The warning beacon of a cleaning robot has to stand level on a shoulder cover that slopes. Design the piece between them.

Datum: floor under the rear axle; x rearward, y right, z up, in mm. The beacon's base is 58 mm in diameter. Its axis is at x 25, y 218, and its underside at z 1140. It has an M22 stud 14 mm long, with a nut 27 mm across and 5 mm thick. The cover's surface passes through y 212, z 1112 and falls outward by 35°, from y 242 on by 44°, then rounds off downward near y 250. A lead comes up through a 12 mm hole at that point.

The beacon weighs 70 g. Rain isn't expected, but splashes and wiping are. Only 200 a year are needed.

The underside must match a sloping surface with a bend in it, and 200 a year don't pay for a mould. Printing in PA12 powder gives that shape without any tool.

The foot is a hollow box with 2.5 mm walls and 14 mm corners, open below. Its top is 66 × 62 mm, so it frames the 58 mm base by 2 to 4 mm. A 22.5 mm hole takes the stud, and the nut is tightened from inside before the foot goes on the cover.

The walls end on the cover's own surface, with 0.15 mm left for glue. They are about 10 mm high inboard and more than 50 mm outboard, where the cover falls away. The edge follows the steeper part from y 242 too, and ends at y 249, just short of the rounding, so the joint closes all round.

Inside there is room for the stud, the nut and the lead, which comes straight up from the cover's hole. The open underside also lets loose powder out after printing.

CAD program (build123d, mm):

```python
"""Beacon foot."""

import math
from functools import cache
from build123d import *

BOND = 0.15
POD_ROOT, POD_PLATE, POD_FACE = 180, 252, 274
POD_WINDOW_AT = (24, 918)
POD_TILT = 48
POD_TURN = 18
POD_SCREW = (-64, 1029)
POD_DIMPLE = 9


def at_y(profile, y):
    """A side profile (x, z), laid on a flat or leaning flank."""
    return [(x, y(x, z) if callable(y) else y, z) for x, z in profile]


def area_normal(ring):
    return sum((a.cross(b) for a, b in zip(ring, [*ring[1:], ring[0]])), Vector()).normalized()


def corner_row(ring, radii):
    """Three control points for each rounded corner of a ring, and the corners' weights."""
    n = len(ring)
    ways = [ring[(i + 1) % n] - ring[i] for i in range(n)]
    turns = [math.radians(ways[i - 1].get_angle(ways[i])) for i in range(n)]
    cuts = [max(r * math.tan(t / 2), 1) for r, t in zip(radii, turns)]
    room = [min(1, 0.96 * ways[i].length / (cuts[i] + cuts[(i + 1) % n])) for i in range(n)]
    cuts = [c * min(room[i - 1], room[i]) for i, c in enumerate(cuts)]
    row = [p for i in range(n) for p in (ring[i] - ways[i - 1].normalized() * cuts[i], ring[i], ring[i] + ways[i].normalized() * cuts[i])]
    return row, [w for t in turns for w in (1, math.cos(t / 2), 1)]


def edge_rows(before, row, after, weights, radius):
    """The three control rows that round the edge along a ring; before or after is None at an end face."""
    normal, rows = area_normal(row), ([], [], [])
    for i in range(0, len(row), 3):
        sides = []
        for c, way in ((i, row[i + 1] - row[i]), (i + 2, row[i + 2] - row[i + 1])):
            way = way.normalized()
            legs = [other[c] - row[c] if other else normal.cross(way) for other in (before, after)]
            square = [leg - way * leg.dot(way) for leg in legs]
            turn = math.pi - math.radians(square[0].get_angle(square[1]))
            cut = max(radius * math.tan(turn / 2), 1)
            sides.append((legs, [cut / s.length for s in square], math.cos(turn / 2)))
        (legs_a, part_a, cos_a), (legs_b, part_b, cos_b) = sides
        for k, other in enumerate((before, after)):
            if other:
                middle = (other[i + 1] - row[i + 1]) * ((part_a[k] + part_b[k]) / 2)
            else:
                g = legs_a[k].dot(legs_b[k])
                if g > 0.85:
                    part_a[k] = part_b[k] = max(part_a[k], part_b[k])
                middle = (legs_a[k] * (part_a[k] - g * part_b[k]) + legs_b[k] * (part_b[k] - g * part_a[k])) / (1 - g * g)
            rows[2 * k].extend(zip((row[i] + legs_a[k] * part_a[k], row[i + 1] + middle, row[i + 2] + legs_b[k] * part_b[k]), weights[i:i + 3]))
        rows[1].extend(zip(row[i:i + 3], (cos_a, weights[i + 1] * (cos_a + cos_b) / 2, cos_b)))
    return rows


def sunk(net, wall, outward, ends):
    """The control net moved inward by one wall; ends gives the normals of the first and the last row's faces."""
    def moved(r, c):
        row, p, end = net[r], net[r][c][0], ends.get(r)
        ruling = (net[r - 1 if r else 1][c][0] - p).normalized()
        if end and abs(ruling.dot(end)) < 0.1:
            return p - end * wall
        normals = [((row[(c + u) % len(row)][0] - p) * u).cross((net[r + v][c][0] - p) * v).normalized() * outward for u in (-1, 1) for v in (-1, 1) if 0 <= r + v < len(net)]
        mean = sum(normals, Vector()) / len(normals)
        move = mean * (-wall / mean.dot(mean))
        miss = sum((n * (-wall - n.dot(move)) for n in normals), Vector())
        a, b, d = (sum((n * n.dot(e) for n in normals), e * 0.03) for e in (Vector(1, 0, 0), Vector(0, 1, 0), Vector(0, 0, 1)))
        move += Vector(miss.dot(b.cross(d)), miss.dot(d.cross(a)), miss.dot(a.cross(b))) / a.dot(b.cross(d))
        return p + move - (ruling * ((wall + move.dot(end)) / ruling.dot(end)) if end else Vector())

    return [[(moved(r, c), weight) for c, (_, weight) in enumerate(row)] for r, row in enumerate(net)]


def hull(rings, corners, edges, wall=0.0):
    """A solid lofted through polygons, with a radius at each corner and along each ring (0 leaves an end square). With wall: the room inside it."""
    rings = [[Vector(*p) for p in ring] for ring in rings]
    corners = corners if isinstance(corners, list) else [corners] * len(rings[0])
    radii = corners if isinstance(corners[0], list) else [corners] * len(rings)
    rows, weights = zip(*map(corner_row, rings, radii))
    net, bands = [], []
    for k, radius in enumerate(edges):
        bands += [(len(net) - 1, len(net))] if net else []
        bands += [(len(net), len(net) + 1, len(net) + 2)] if radius else []
        net += edge_rows(rows[k - 1] if k else None, rows[k], rows[k + 1] if k + 1 < len(rows) else None, weights[k], radius) if radius else [list(zip(rows[k], weights[k]))]
    outward = math.copysign(1, area_normal(rings[0]).dot(sum(rings[-1], Vector()) - sum(rings[0], Vector())))
    if wall:
        net = sunk(net, wall, outward, {0: area_normal(rings[0]) * -outward, len(net) - 1: area_normal(rings[-1]) * outward})
    count = len(net[0])
    strips = [s for i in range(0, count, 3) for s in ((i, i + 1, i + 2), (i + 2, (i + 3) % count))]
    faces = [Face(Wire([Edge.make_bezier(*(row[c][0] for c in s), weights=[row[c][1] for c in s]) if len(s) == 3 else Edge.make_line(row[s[0]][0], row[s[1]][0]) for s in strips])) for row in (net[0], net[-1])]
    faces += [Face.make_bezier_surface([[net[r][c][0] for c in s] for r in band], [[net[r][c][1] for c in s] for r in band]) for band in bands for s in strips]
    return Solid(Shell(faces))


def seat(point, normal, x_dir=None):
    """A place whose z points out of a face."""
    return Plane(point, x_dir=x_dir, z_dir=normal).location


def bore(seats, d, depth, above=1):
    """Holes into the part under construction, one at each seat."""
    add([Solid.make_cylinder(d / 2, depth + above, Plane(s).offset(-depth)) for s in seats], mode=Mode.SUBTRACT, clean=False)


def pod_seat(side=1):
    tilt = math.radians(POD_TILT)
    return seat((POD_WINDOW_AT[0], side * POD_FACE, POD_WINDOW_AT[1]), (0, side, 0), (math.cos(tilt), 0, -math.sin(tilt))) * Rot(-side * POD_TURN, 0, 0)


@cache
def pod_form(wall):
    """The right shoulder pod: a cap with the camera's bump and the screw's dimple."""
    root = at_y([(-109, 1141), (-109, 982), (59, 800), (156, 862), (146, 945), (146, 1140)], POD_ROOT - 8)
    rim = at_y([(-107, 1090), (-106, 983), (59, 803), (138, 864), (92, 945), (84, 1092)], POD_PLATE - 10)
    plate = at_y([(-104, 1081), (-103, 984), (59, 807), (130, 864), (80, 943), (68, 1082)], POD_PLATE)
    face = [tuple(Plane(pod_seat()).from_local_coords(p)) for p in ((-88, -35), (88, -35), (88, 35), (-88, 35))]
    bump = [at_y([(-18, 1040), (128, 866), (58, 812), (-94, 984)], POD_PLATE - 12), face]
    x, z = POD_SCREW
    lean = wall * math.tan(math.radians(25))
    with BuildPart() as form:
        add(hull([root, rim, plate], [8, 26, 14, 14, 30, 10], [0, 8, 5], wall))
        add(hull(bump, 12, [0, 5], wall))
        add(Solid.make_cone(7.5 + lean, 7.5 + lean + 20 / math.tan(math.radians(50)), 20, Plane((x, POD_PLATE - POD_DIMPLE - wall, z), z_dir=(0, 1, 0))), mode=Mode.SUBTRACT)
    return form.part


SHEET_T = 2.5
BEACON_AT = (25, 218, 1140)

x, y, z = BEACON_AT
with BuildPart() as foot:
    for wall, mode in ((0, Mode.ADD), (SHEET_T, Mode.SUBTRACT)):
        with BuildSketch(Plane((x, y, z - wall))):
            RectangleRounded(66 - 2 * wall, 62 - 2 * wall, 14 - wall)
        extrude(amount=-62, mode=mode)
    bore([Pos(x, y, z)], 22.5, SHEET_T + 1)
    add(pod_form(-BOND), mode=Mode.SUBTRACT)

result = foot.part
```
